In a battery tester, a cell stands on a sprung contact that carries 3 A, with a separate voltage-sensing pin up its middle. Design the moving current contact. Heights count from the top of the rail that holds the probe, with the contact at rest.

- It slides 9 mm in a barrel of 7.8 bore. The upper stop is a ceiling at 6.5 with a 6.7 opening; the lower stop is a step at -8.5, where the bore narrows to 7.
- Its tip stands at 20.5.
- Current passes to the barrel through a canted-coil ring, coil 1.2, which must be squeezed by a sixth.
- An insulating bush is pressed in from below: seat 4.08 x 2.5, flange 6.7. The main spring pushes on that flange.
- A second bush guides the sense pin at the top: seat 4.08, from 13.5 to 16, then a nose of 2.44 up to 20.3.
- Between the bushes runs the pin's 3 mm collar.
- Up to 12 N; 24,000 a year.

Everything is round about one axis, so it is turned from free-cutting C360 brass and gold plated to keep contact resistance low.

The stops are 15 mm apart and the travel is 9, so the piston is 6 long, from 0.5 to 6.5. At 7.74 mm it has 0.06 of running play and is wide enough to catch on both stops. The shaft above is 6.5 mm and passes the 6.7 opening.

The ring's groove lies at the middle of the piston, 1.5 wide and down to 5.8 mm. That leaves 1.0 mm between groove and barrel for a 1.2 coil, a squeeze of one sixth. Under the groove the wall is still 0.9 mm, about 14 mm² of brass for 3 A.

A 4 mm bore runs up to 16 and takes both bushes with 0.08 of press; above it a 2.5 mm bore passes the nose. The outside narrows from 6.5 to 3.4 mm at the tip, which leaves a ring of brass round the sense pin. The foot's edges have 0.2 chamfers.

CAD program (build123d, mm):

```python
"""Plunger."""

from build123d import *

ON = (Align.CENTER, Align.CENTER, Align.MIN)
PLUNGER_D, PLUNGER_SHOULDER, PLUNGER_TOP, PLUNGER_TIP_D = 6.5, 14, 20.5, 3.4
PLUNGER_BORE, PLUNGER_BORE_TOP = 4, 16
BARREL_TOP, BARREL_BORE, PISTON_L = 6.5, 7.8, 6
PISTON_Z = BARREL_TOP - PISTON_L
GROOVE_D, GROOVE_W, GROOVE_Z = 5.8, 1.5, PISTON_Z + PISTON_L / 2  # round the piston, for the contact ring
BUSH_BORE = 2.5
RUNNING = 0.06
BORE_CHAMFER = 0.2  # chamfer on the foot's two edges, outside and at the bore


def rect(x0, x1, y0, y1):
    """A rectangle by its edges, in the open sketch."""
    return Polygon((x0, y0), (x1, y0), (x1, y1), (x0, y1), align=None)


piston = BARREL_BORE - RUNNING
with BuildPart() as plunger:
    with BuildSketch(Plane.XZ):
        with BuildLine():
            Polyline((PLUNGER_TIP_D / 2, PLUNGER_TOP), (0, PLUNGER_TOP), (0, PISTON_Z), (piston / 2, PISTON_Z),
                     (piston / 2, BARREL_TOP), (PLUNGER_D / 2, BARREL_TOP), (PLUNGER_D / 2, PLUNGER_SHOULDER))
            SagittaArc((PLUNGER_TIP_D / 2, PLUNGER_TOP), (PLUNGER_D / 2, PLUNGER_SHOULDER), 0.2)
        make_face()
    revolve()
    Cylinder(PLUNGER_BORE / 2, PLUNGER_BORE_TOP, align=ON, mode=Mode.SUBTRACT)
    Cylinder(BUSH_BORE / 2, PLUNGER_TOP, align=ON, mode=Mode.SUBTRACT)
    chamfer(plunger.edges().group_by(Axis.Z)[0], BORE_CHAMFER)
    with BuildSketch(Plane.XZ):
        rect(GROOVE_D / 2, BARREL_BORE / 2, GROOVE_Z - GROOVE_W / 2, GROOVE_Z + GROOVE_W / 2)
    revolve(mode=Mode.SUBTRACT)

result = plunger.part
```
